A rubber suction cup is pushed over a beaded metal spigot, and something must stop its neck from widening when the cup is pulled with up to 45 N. The neck is 12 mm outside and 7.6 mm inside as moulded, and is exposed over a height of 2 mm between a flat shoulder 16 mm across and a soft collar of 14.5 mm. Taking the shoulder as zero, the 8 mm stem passes up through the neck, and the back of its 9.6 mm bead lies 0.7 mm below. The collar can be folded in assembly, but the rubber must not be cut. Stay within the shoulder's 16 mm. The gripper works from -40 to +110 °C, and 20,000 pieces a year must cost very little.

A closed ring does this with no joint to open. Its 12 mm bore fits the free neck, so the 8 mm stem squeezes the rubber wall from 2.2 to 2.0 mm. The bead then leaves a gap of only 1.2 mm, in which the neck jams under a pull.

The ring fills the 2 mm height and is 14 mm outside, a wall of 1 mm. If 45 N acts on the bead's back, 22 mm², the rubber is under about 2 MPa. Passed on to the ring, that makes a hoop stress of 2 × 6/1 = 12 MPa, modest for PA6. Injection moulding makes it cheaply, without turning and deburring.

Both edges of the bore are rounded to 0.3 mm, so they don't cut the neck or the folded collar. The weak point is heat: above 100 °C PA6 serves only for short spells, so continuous work at 110 °C isn't covered.

The model, in OpenSCAD:

```openscad
// Neck ring.

$fn = 96;

ring_d = 14;
ring_h = 2;
ring_bore = 12;
ring_round = 0.3;  // keeps the ring from cutting the rubber

module ring_profile() {
    inner = ring_bore / 2 + ring_round;
    hull() {
        for (y = [ring_round, ring_h - ring_round])
            translate([inner, y]) circle(r = ring_round);
        translate([inner, 0]) square([ring_d / 2 - inner, ring_h]);
    }
}

rotate_extrude() ring_profile();
```
